Needed 40 times a year: the front half of a frame that holds a spray unit beside a robot's right drive wheel, outdoors. All sizes are from the ground under the drive axle, x right, y forward, z up. The unit's two straps, 24 high, have inner faces at x = 305, stand at z = 314 and z = 180, and end at y = 78. On the hull, two pads lie along its 55° front slope, their screws centred on (164, 299, 284) and (166, 220, 171), and the part joins them 15 mm forward of their screws. Two things are in the way: the tyre, 260 across from x = 204 to 290, and an upright can holder at x = 238, y = 198, which is 84 across at z = 312 and reaches down to z = 148. A hand on the unit loads this half with 75 N downward.

The route has to pass in front of the can holder at the top and under it at the bottom, and a single bent bar can do both. It is 9 mm round 304, which resists rain and welds to straps and pads.

From the upper strap it runs straight forward to y = 207 before it turns in toward the hull. That clears the holder's top ring by just under 4 mm. It then follows the front slope down over both pads to z = 144, and comes back out beneath the holder to the lower strap. Its axis beside the tyre is at x = 300.5, 6.5 mm clear of the rubber.

The ends overlap the straps by 26 mm for welding. The four bends share a 14 mm centreline radius.

Seen from above, the upper arm spans 292 mm from strap to hull; 37.5 N on it, with both ends held, makes 37.5 × 146 mm = 5.5 N·m, or about 76 MPa in bending. The uneven arms also twist, so the real stress is higher and needs a load test.

The part in OpenSCAD (millimetres):

```openscad
// Front rod.

$fn = 96;

HULL_HALF = 169;  // over the side plates at the axle; they close in toward the nose
TAPER = 1.5;
SLOPE = 55;  // the hull's front slope, from level
KNEE_Y = 321;
NOSE_Z = 281;
TAB_T = 3;
CHANNEL_X = [310, 374];
STRAP_Z = [180, 314];
STRAP_HOLES = [-14, 42];
STRAP_T = 5;
ROD_D = 9;
ROD_R = 14;
ROD_INSET = 5;
ROD_BEND_Y = 207;  // where the front rod turns in, clear of the spare can's top ring
BEND_STEPS = 32;

function unit(v) = v / norm(v);

// The point at height z where the rod's side and front planes meet.
function corner(z) =
    let (y = KNEE_Y + ((z - NOSE_Z) * cos(SLOPE) - ROD_INSET) / sin(SLOPE),
         x = HULL_HALF + (TAB_T + ROD_D / 2 - y * sin(TAPER)) / cos(TAPER))
    [x, y, z];

ROD_X = CHANNEL_X[0] - STRAP_T - ROD_D / 2;
ROD_ENDS = [STRAP_HOLES[0] - 10, STRAP_HOLES[1] + 10];
FRONT_ROD = [
    [ROD_X, ROD_ENDS[1], STRAP_Z[1]],
    [ROD_X, ROD_BEND_Y, STRAP_Z[1]],
    corner(STRAP_Z[1]),
    corner(144),
    [ROD_X, 150, 124],
    [ROD_X, ROD_ENDS[1], STRAP_Z[0] + 7]
];

// Points along the arc of radius r that rounds corner b between a and c.
function bend(a, b, c, r) =
    let (u = unit(a - b),
         v = unit(c - b),
         n = unit(v - (u * v) * u),
         turn = 180 - acos(u * v),
         start = b + u * r * tan(turn / 2))
    [for (i = [0 : BEND_STEPS])
        let (t = turn * i / BEND_STEPS)
        start - u * r * sin(t) + n * r * (1 - cos(t))];

function fillet_polyline(points, r) = [
    points[0],
    for (i = [1 : len(points) - 2])
        each bend(points[i - 1], points[i], points[i + 1], r),
    points[len(points) - 1]
];

// Point q mirrored in the plane midway between a and b.
function across(q, a, b) =
    let (c = b - a)
    q - c * (2 * ((q - (a + b) / 2) * c) / (c * c));

// The section carried along the path, one ring of points per path point.
function rings(path, ring, k = 0) =
    k == len(path) - 1
        ? ring
        : concat(ring, rings(path, [for (q = ring) across(q, path[k], path[k + 1])], k + 1));

// A round rod along the points; it sets off along +y.
module rod(points, d, r) {
    path = fillet_polyline(points, r);
    n = $fn;
    last = (len(path) - 1) * n;
    section = [for (i = [0 : n - 1])
        points[0] + d / 2 * [cos(360 * i / n), 0, sin(360 * i / n)]];

    polyhedron(
        points = rings(path, section),
        faces = [
            [for (i = [n - 1 : -1 : 0]) i],
            for (k = [0 : len(path) - 2], i = [0 : n - 1])
                let (j = (i + 1) % n)
                [k * n + i, k * n + j, (k + 1) * n + j, (k + 1) * n + i],
            [for (i = [0 : n - 1]) last + i]
        ],
        convexity = 6
    );
}

rod(FRONT_ROD, ROD_D, ROD_R);
```
